This is the board inside a hinged table leaf. Take the middle of the finished hinge edge as datum, on the underside, with y outwards. Solid edge strips cover it: 2 mm on the hinge edge and on both sides, which finish 840 mm apart, and a curved one at the outer end whose glue line has a 4,408 mm radius about y = -3,855.

The fixed panel beside it is 18 mm thick and must be flush on both faces. Four 2.5 mm steel hinge plates sit at x = ±125 and ±375, each with 3.5 mm screw holes at y = 13.5 (13 mm either side of centre) and y = 30.5 (on centre).

A wooden block, 156 x 36 mm with square corners, is glued 4.5 mm deep into the underside. Its centre is at x = -28.8, y = 429.7, and it is turned 25 degrees, its -x end nearer the hinges. A leg pushes sideways against it and supports the leaf there, 443 mm from the hinge pins. Load: 300 N. Heated rooms, teak surroundings, 4,000 a year.

A panel over half a metre deep has to stay flat while held only at its hinges and one leg. That rules out a solid board, and I choose 18 mm teak-veneered plywood. Inside its strips the core measures 836 x 551 mm at the middle.

The block's housing is 156.2 x 36.2 mm, a glue fit with 0.1 mm a side, so its walls take the leg's push and not the glue alone. A router leaves round inside corners, so a 5 mm radius relief at each corner lets the square block seat.

The housing leaves 13.5 mm of board. With 300 N midway between hinges and leg, the moment is 33 N·m. Even a strip 200 mm wide and 13.5 mm thick would see only 5.5 MPa.

The twelve hinge pilots are 2.5 mm in diameter and 14.5 mm deep for 16 mm screws, which end 4.5 mm below the show face. Outline, housing and pilots are cut from the underside in one set-up.

The part in CadQuery (millimetres):

```python
"""Leaf. The origin is the brief's datum, with the show face up, but y runs the other way: outwards is -y here."""

import math

import cadquery as cq

HEIGHT, LENGTH, TOP_W, BOARD = 740, 840, 330, 18
LEAF_W, BOW, LEAF_R = 565, 20, 12
LEAF_GAP = 1
LIPPING = 2  # thickness; each strip is rounded before it is glued on, and the long ones form the corners
BOW_LIPPING = LEAF_R  # across a leaf's end, wide enough for the round corners to be cut from it
UNDER = HEIGHT - BOARD
BOW_R = ((LENGTH / 2) ** 2 + BOW ** 2) / (2 * BOW)
BOW_Y, CORE_R = BOW_R - LEAF_W, BOW_R - BOW_LIPPING  # the bow's centre, and its radius at the glue line
BOX_L = 415
BOX_W = 228
LEG_X = 330
LEG_W = 44
RAIL_GAP = 2
RAIL_T = 22
GATE_Y = (BOX_W + RAIL_T) / 2 + RAIL_GAP
GATE_OPEN = 65
CATCH_W = 36
NOTCH = LEG_W + 2
STOP_L = 25
LIP_L = 10
RAMP_L = 75
LET_IN, HOUSING_PLAY, RELIEF_R, RELIEF_IN = 4.5, 0.1, 5, 3  # the block's housing takes the leg's push
CATCH_BACK, CATCH_LIP = -NOTCH / 2 - STOP_L, NOTCH / 2 + LIP_L
CATCH_TIP = CATCH_LIP + RAMP_L
HOUSING = (CATCH_TIP - CATCH_BACK + 2 * HOUSING_PLAY, CATCH_W + 2 * HOUSING_PLAY)
HINGE_XS = (-375, -125, 125, 375)
HINGE_HOLES = [(14, -13), (31, 0), (14, 13)]
BUTT_T = 3
BUTT_PIN = 6
PIN_HEAD_D = 8
BUTT_R = BUTT_PIN / 2 + BUTT_T
PIVOT_X, PIVOT_Y = (BOX_L + PIN_HEAD_D + 1) / 2, BOX_W / 2 + RAIL_GAP - BUTT_R
PILOT_D = 2.5
PILOT_DEPTH = 14.5
LEAF_AT = cq.Location((0, -TOP_W / 2 - LEAF_GAP, UNDER))


def swung(angle):
    return cq.Location((PIVOT_X, -PIVOT_Y, 0), (0, 0, 1), angle) * cq.Location((-PIVOT_X, PIVOT_Y, 0))


CATCH_AT = (
    swung(GATE_OPEN)
    * cq.Location((-LEG_X, -GATE_Y, UNDER + LET_IN), (0, 0, 1), 90)
    * cq.Location((0, 0, 0), (1, 0, 0), 180)
)
HOUSING_AT = LEAF_AT.inverse * CATCH_AT * cq.Location(((CATCH_BACK + CATCH_TIP) / 2, 0, 0))
LEAF_PILOTS = [(x + v, LEAF_GAP / 2 - u) for x in HINGE_XS for u, v in HINGE_HOLES]


def leaf_core():
    x = LENGTH / 2 - LIPPING
    y = BOW_Y - math.sqrt(CORE_R ** 2 - x ** 2)
    return (
        cq.Workplane("XY")
        .moveTo(-x, -LIPPING)
        .lineTo(-x, y)
        .threePointArc((0, BOW_Y - CORE_R), (x, y))
        .lineTo(x, -LIPPING)
        .close()
        .extrude(BOARD)
    )


housing = (
    cq.Workplane(cq.Plane(HOUSING_AT))
    .rect(*HOUSING)
    .extrude(LET_IN)
    .rarray(*[size - 2 * RELIEF_IN for size in HOUSING], 2, 2)
    .circle(RELIEF_R)
    .extrude(LET_IN)
)
pilots = cq.Workplane("XY").pushPoints(LEAF_PILOTS).circle(PILOT_D / 2).extrude(PILOT_DEPTH)

result = leaf_core().cut(housing).cut(pilots)
```
